Behind the centre head of a solar wall light, this part closes the electronics in and carries both tilting joints. Datum: the head's flat back, on its centre; x across, y up, depths rearward.
- Head: bosses for 2.2 mm screws, 6.5 deep, at x ±32.5, y −26.5 and 14.5; locating lip 76.3 × 52.3, centred at y −6; gasket squeezed to 1.5.
- Inside: cell 18.4 × 69 along x at y −12.5, reaching 18.6 deep, held by 2 mm foam; switch at (15, 11), ending 21.1 deep, under a cap for an 8 mm hole; grommet for a 7 mm hole.
- Wall arm: 17 mm round, with a 9 mm tongue of 6.5 radius; pivot at y 1.5, 42.5 deep; step 3.5 behind the pivot; tilt 0 to 90 degrees down.
- Panel: fork with 8 mm slot, its floor 5.9 from the pivot; pivot at y 28, 18 deep; stops 25 degrees back.
- M3 pivots: pan-head screw, a washer and two 8 mm disc springs under its head, lock nut 5.5 across flats; clamped at 210 N.
- 50 N down at a side head's outer edge, 134 mm sideways; 50 N down on the panel, 65 mm sideways.
- IP44, with a 5.5 mm rubber plug behind each of the head's four screws; sun; 100,000 yearly.

One injection moulding in UV-stabilised PC-ABS does all of this, so no joint is needed between box and pivots. The box is 81 × 57 mm with 2 mm walls, and its back lies 22 mm deep. Its inner face lies 20 mm deep, which squeezes the cell's 2 mm foam to 1.4.

Four tubes reach in to the bosses and bear on them. The rim then stops 1.5 mm short of the head, and the screws can't crush the gasket further.

The arm's fork is 18 mm wide with a 9 mm slot. Its left cheek is slit free and grooved across, so that the clamp grips the tongue instead of bending plastic. A hood between the cheeks meets the arm's step at 0 degrees, and a keel 11.8 mm high meets the arm at 90. Ribs run from the fork across the back.

The panel's eye is 8 mm wide, tied to the fork by a hollow spine, with a nose that stops the panel 25 degrees back.

The model, in FreeCAD:

```python
"""Rear box."""

import FreeCAD as App
import Part
from FreeCAD import Vector
from math import cos, radians, sin, tan

WALL = 2
RIB, GUSSET = 1.2, 2.2
DRAFT = 1
SLOPE = tan(radians(DRAFT))
PLAY = 0.2
BOLT_HOLE, HEAD_HOLE = 3.2, 8.3  # the pocket for the screw's head guides the disc springs
NUT_POCKET, NUT_GRIP, CRUSH_R = 5.6, 5.3, 0.4  # across its flats, and inside its three crush ribs
SLIT, LEAD_IN = 1.2, 1.2  # the fork's left cheek is slit free, so that it closes under a light load
BOX_W, BOX_H, BOX_D, BOX_R, BOX_Y, BOX_DRAFT = 81, 57, 22, 7, -6, 2
BOX_RIB_Y, BOX_RIB_H = 4, 8
GASKET_GAP = 1.5
BOX_SCREWS = [(x, BOX_Y + y) for x in (-32.5, 32.5) for y in (-20.5, 20.5)]
BOSS_H = 6.5
TUBE_D = 7.4
TUBE_BORE = 4.8
TUBE_FLOOR = 1.5
SCREW_HOLE = 2.4
BUTTON_AT, BUTTON_HOLE = (15, 11), 8
GROMMET_AT = (-21, 11)
GROMMET_HOLE = 7
ARM_Y, ARM_Z = 1.5, -42.5
FORK_W, FORK_R, FORK_SEAT = 18, 9.5, 6.5  # its seats of washer and nut
FLEX_R, FLEX_AT = 3, (-FORK_W / 2 - 1, ARM_Z + 7)  # groove across the left cheek
TONGUE_W = 9
TONGUE_R = 6.5
ARM_STEP = 3.5
KEEL_L, KEEL_H = 30, 11.8
EYE_Y, EYE_Z, EYE_R = 28, -18, 5.5
EYE_W = 8
EYE_NOSE = 9
STEM_LEAN = 25
STEM_Z = -26.8
SLOT_Z = STEM_Z + EYE_R + 0.4

X, Y, Z = Vector(1, 0, 0), Vector(0, 1, 0), Vector(0, 0, 1)


def polygon(points):
    return Part.makePolygon(points + points[:1])


def plate(points, way):
    """Polygon extruded by way to both sides of its plane."""
    return Part.Face(polygon(points)).translated(way * -1).extrude(way * 2)


def rectangle(width, height, z, r=0):
    x, y = width / 2 - r, height / 2 - r
    corners = [Vector(x, y, z), Vector(-x, y, z), Vector(-x, -y, z), Vector(x, -y, z)]
    if not r:
        return polygon(corners)
    arcs = [Part.makeCircle(r, corner, Z, 90 * i, 90 * i + 90) for i, corner in enumerate(corners)]
    edges = []
    for arc, following in zip(arcs, arcs[1:] + arcs[:1]):
        edges += [arc, Part.makeLine(arc.Vertexes[-1].Point, following.Vertexes[0].Point)]
    return Part.Wire(edges)


def drafted(width, height, amount, draft, r=0):
    """Rectangle drawn out along z from z = 0; a negative draft widens it on its way."""
    ends = []
    for z, inset in ((0, 0), (amount, abs(amount) * tan(radians(draft)))):
        ends.append(rectangle(width - 2 * inset, height - 2 * inset, z, r - inset if r else 0))
    return Part.makeLoft(ends, True, True)


def box_block(inset, amount, fillet):
    block = drafted(BOX_W - 2 * inset, BOX_H - 2 * inset, amount, BOX_DRAFT, BOX_R - inset)
    floor = min(block.Faces, key=lambda face: face.CenterOfMass.z)
    return block.makeFillet(fillet, floor.Edges).translated(Vector(0, BOX_Y, 0))


def head_pocket(d, depth):
    return Part.makeCone(d / 2, d / 2 + depth * SLOPE, depth)


def nut_pocket(depth):
    corners = 1 / cos(radians(30))
    ends = []
    for z, flats in ((0, NUT_POCKET), (depth, NUT_POCKET + depth * SLOPE)):
        r = flats * corners / 2
        ends.append(polygon([Vector(r * cos(radians(a)), r * sin(radians(a)), z) for a in range(0, 360, 60)]))
    pocket = Part.makeLoft(ends, True, True)
    at = NUT_GRIP / 2 + CRUSH_R
    ribs = [
        Part.makeCylinder(CRUSH_R, 2, Vector(at * cos(radians(a)), at * sin(radians(a)), 0))
        for a in (90, 210, 330)
    ]
    return pocket.cut(ribs)


def seats(x):
    """Where the washer and the nut bear on a fork: the screw's head is on the right."""
    head = App.Placement(Vector(x, 0, 0), App.Rotation(Y, 90))
    nut = App.Placement(Vector(-x, 0, 0), App.Rotation(Y, -90)) * App.Placement(Vector(), App.Rotation(Z, 90))
    return head, nut


def bolt_room(seat, slot, tip):
    """Hole along x through a fork with its two pockets, and the flare of its slot at the cheeks' tips."""
    head, nut = seats(seat)
    head_room = head_pocket(HEAD_HOLE, FORK_W / 2)
    head_room.Placement = head
    nut_room = nut_pocket(FORK_W / 2)
    nut_room.Placement = nut
    flare = drafted(slot, 2 * tip, -LEAD_IN - PLAY, -30).translated(Vector(0, 0, LEAD_IN - tip))
    hole = Part.makeCylinder(BOLT_HOLE / 2, FORK_W, Vector(-FORK_W / 2, 0, 0), X)
    return hole.fuse(head_room).fuse(nut_room).fuse(flare)


def gusset(length, depth, tip=1):  # a rib behind z = 0 that falls along x from its depth to its tip
    def outline(less, z):
        root, end = GUSSET / 2 - less, GUSSET / 2 - 0.2 - less
        return polygon([
            Vector(less - 1, -root, z),
            Vector(length - less, -end, z),
            Vector(length - less, end, z),
            Vector(less - 1, root, z),
        ])

    rib = Part.makeLoft([outline(0, 0), outline(depth * SLOPE / 2, -depth)], True, True)
    if tip < depth:
        fall = [(0, -depth), (2 * length, depth - 2 * tip), (2 * length, -2 * depth), (0, -2 * depth)]
        rib = rib.cut(plate([Vector(x, 0, z) for x, z in fall], Vector(0, GUSSET, 0)))
    return rib


def fork():
    back, hood = -BOX_D, TONGUE_R + PLAY
    reach = back - ARM_Z
    root = FORK_R + reach * SLOPE
    end = Part.Arc(Vector(0, -FORK_R, 0), Vector(0, 0, -FORK_R), Vector(0, FORK_R, 0)).toShape()
    flanks = Part.makePolygon([
        Vector(0, FORK_R, 0),
        Vector(0, root, reach),
        Vector(0, -root, reach),
        Vector(0, -FORK_R, 0),
    ])
    side = Part.Face(Part.Wire([end] + flanks.Edges))
    body = side.translated(Vector(-FORK_W, ARM_Y, ARM_Z)).extrude(Vector(2 * FORK_W, 0, 0))
    wide, low = FORK_W / 2 + (reach + FORK_R) * SLOPE, ARM_Z - FORK_R
    front = [(-wide, back), (wide, back), (FORK_W / 2, low), (-FORK_W / 2, low)]
    body = body.common(plate([Vector(x, 0, z) for x, z in front], Vector(0, BOX_H, 0)))
    top, step = back - KEEL_H + PLAY, ARM_Z - ARM_STEP  # the arm's step stops on the hood's end
    gap = [
        Vector(sign * (TONGUE_W - (z - ARM_Z - TONGUE_R) * SLOPE) / 2, 0, z)
        for sign, z in ((-1, top), (1, top), (1, low - 1), (-1, low - 1))
    ]
    inner = [Vector(0, ARM_Y + hood - (z - PLAY - ARM_Z) * SLOPE / 2, z) for z in (top + 1, step)]
    outer = [Vector(0, 3 * FORK_R, z) for z in (step, top + 1)]
    slot = plate(gap, Vector(0, 2 * FORK_R, 0)).cut(plate(inner + outer, Vector(FORK_W, 0, 0)))
    body = body.cut(slot)
    slit = drafted(SLIT, FORK_R, -reach, -DRAFT / 2)
    body = body.cut(slit.translated(Vector((SLIT - TONGUE_W) / 2, ARM_Y + FORK_R, back - KEEL_H + PLAY)))
    body = body.cut(Part.makeCylinder(FLEX_R, 2 * BOX_H, Vector(FLEX_AT[0], -BOX_H, FLEX_AT[1]), Y))
    body = body.cut(bolt_room(FORK_SEAT, TONGUE_W, FORK_R).translated(Vector(0, ARM_Y, ARM_Z)))
    low = ARM_Y - FORK_R + GUSSET / 2 - 0.5
    keel = gusset(KEEL_L + low - ARM_Y, KEEL_H, KEEL_H)  # the arm stops on this keel
    body = body.fuse(keel.rotated(Vector(), Z, -90).translated(Vector(0, low, back)))
    rib = gusset(BOX_W / 2 - 4, KEEL_H - PLAY, 3)
    for angle in (0, 180):
        body = body.fuse(rib.rotated(Vector(), Z, angle).translated(Vector(0, low, back)))
    return body


def eye():  # for the panel, tied to the fork by a hollow spine; its nose stops the floor of the panel's slot
    top, hood, back = BOX_Y + BOX_H / 2 - EYE_Y, ARM_Y + FORK_R - EYE_Y, -BOX_D - EYE_Z
    lean, rise = radians(STEM_LEAN), SLOT_Z - STEM_Z
    nose = [(rise * cos(lean) - u * sin(lean), -rise * sin(lean) - u * cos(lean)) for u in (EYE_R, EYE_NOSE)]
    spine = [
        (top - WALL, -EYE_Z),
        (hood - 1, back),
        (hood - 1, back - KEEL_H),
        nose[1],
        nose[0],
        (nose[0][0] + 0.1, 0),
        (0, EYE_R),
        (top + 1, -EYE_Z),
    ]
    centre = Vector(0, EYE_Y, EYE_Z)
    half, low = EYE_W / 2, -BOX_D - KEEL_H
    body = plate([Vector(0, y, z) for y, z in spine], Vector(half, 0, 0))
    body = body.fuse(Part.makeCylinder(EYE_R, EYE_W, Vector(-half, 0, 0), X))
    body = body.cut(Part.makeCylinder(BOLT_HOLE / 2, 2 * EYE_W, Vector(-EYE_W, 0, 0), X))
    body = body.translated(centre)
    cheeks = [
        (-half + 0.12, low),
        (-half, -BOX_D - 1),
        (-half, 0),
        (half, 0),
        (half, -BOX_D - 1),
        (half - 0.12, low),
    ]
    body = body.common(plate([Vector(x, 0, z) for x, z in cheeks], Vector(0, BOX_H, 0)))
    for z, y, height, depth in ((-BOX_D, ARM_Y + FORK_R, -hood, -KEEL_H), (EYE_Z + EYE_R - 1, EYE_Y + top + 0.4, 2 * EYE_R, -EYE_Z)):
        hollow = drafted(EYE_W - 2 * GUSSET, height, depth, -DRAFT / 2)
        body = body.cut(hollow.translated(Vector(0, y + height / 2, z)))
    return body


back = -BOX_D
room = box_block(WALL, back + WALL, 0.8)
root = drafted(FORK_W - 2 * GUSSET - 1, 2 * (FORK_R - GUSSET), -KEEL_H + 0.6, DRAFT, 1)  # hollow of the fork's root
room = room.fuse(root.translated(Vector(0, ARM_Y, back + WALL)))
rib = drafted(BOX_W, RIB + 0.4, -BOX_RIB_H - KEEL_H, -DRAFT / 2)  # rib across
room = room.cut(rib.translated(Vector(0, BOX_RIB_Y, back + WALL + BOX_RIB_H)))

box = box_block(0, back, 2.5)
box = box.fuse(fork()).fuse(eye()).cut(room)
box = box.cut(Part.makeBox(2 * BOX_W, 2 * BOX_W, BOX_D, Vector(-BOX_W, -BOX_W, -GASKET_GAP)))

tube = BOX_D - BOSS_H
down = Vector(0, 0, -1)
for x, y in BOX_SCREWS:
    boss = Vector(x, y, -BOSS_H)
    floor = Vector(x, y, -BOSS_H - TUBE_FLOOR)
    box = box.fuse(Part.makeCone(TUBE_D / 2, TUBE_D / 2 + tube * SLOPE / 2, tube - 1, boss, down))
    box = box.cut(Part.makeCylinder(SCREW_HOLE / 2, TUBE_FLOOR, boss, down))
    box = box.cut(Part.makeCone(TUBE_BORE / 2, TUBE_BORE / 2 + tube * SLOPE * 0.6, tube, floor, down))
for place, d in ((BUTTON_AT, BUTTON_HOLE), (GROMMET_AT, GROMMET_HOLE)):
    box = box.cut(Part.makeCylinder(d / 2, WALL, Vector(*place, back)))

result = box.removeSplitter()
Part.show(result)
```
